Behind a springy plastic scraper that peels pasta dough off a roller lies this stiff backing piece.

Datum: the roller's axis at mid-length; x along it, y toward the other roller, z up.

- A link at each end carries it in a window 13.1 mm wide (y) and 3.1 mm high, centred on y = −3.5, z = −21, from x = 90.1 to 91.9. The side plates begin at x = 92, and the part must not rub on them.
- The scraper hooks over its front edge; the hooks seat at y = 3.05.
- Two catches on the scraper, 10 mm wide, at x = ±60, click up behind it. Their faces stand at y = −9.05. They should also hold the scraper endwise.
- The scraper presses on it with 12 N, spread along the length, 40° below the horizontal. Vertical sag: 0.2 mm at most.
- Damp dough and flour; brushed clean.
- 50,000 a year.

The windows suit a plain flat bar of 13 × 3 mm, with 0.1 mm of play each way. Stainless 430 needs no coating against damp dough. The bar is blanked in one stroke and tumbled to take off the burrs.

The vertical part of the load is 12 × sin 40° = 7.7 N. Over 180 mm between the links, the 3 mm bar sags 0.10 mm. A 2 mm bar would sag 0.34 mm and miss the limit.

At 183.7 mm long, it fills all but 0.05 mm of each link's depth and stays 0.15 mm short of each plate.

The catches stand 0.95 mm inside the bar's rear edge, so that edge has two notches, 1 mm deep and 10.4 mm wide. They let the catches rise behind the bar and leave 0.2 mm on either side, which holds the scraper endwise. Outer corners are rounded by 0.4 mm.

The model, in FreeCAD:

```python
"""Rear bar."""

import FreeCAD as App
import Part
from FreeCAD import Vector

ROLLER_L = 180
ROLLER_X = ROLLER_L / 2
PLATE_X = ROLLER_X + 2
GUARD_L = 2 * PLATE_X - 0.3
BAR_T = 3
BAR_W = 13
BAR_Y = -3.5
BAR_Z = -21
BAR_NOTCH = 1
BAR_BACK = BAR_Y - BAR_W / 2
LATCH_X = 60
LATCH_W = 10

# The notches take the scraper's catches.
notch = LATCH_W / 2 + 0.2
notches = [
    Part.makeBox(
        2 * notch,
        2 * BAR_NOTCH,
        2 * BAR_T,
        Vector(x - notch, BAR_BACK - BAR_NOTCH, BAR_Z - BAR_T),
    )
    for x in (-LATCH_X, LATCH_X)
]

bar = Part.makeBox(
    GUARD_L, BAR_W, BAR_T, Vector(-GUARD_L / 2, BAR_BACK, BAR_Z - BAR_T / 2)
).cut(notches)


def upright_edges(shape, y):
    """The edges along Z that stand at y."""
    return [
        e
        for e in shape.Edges
        if e.BoundBox.ZLength > BAR_T / 2 and abs(e.CenterOfMass.y - y) < 0.01
    ]


# Inner corners of the notches, then all the outer corners
bar = bar.makeFillet(0.2, upright_edges(bar, BAR_BACK + BAR_NOTCH))
bar = bar.makeFillet(
    0.4, upright_edges(bar, BAR_BACK) + upright_edges(bar, BAR_BACK + BAR_W)
)

result = bar
Part.show(result)
```
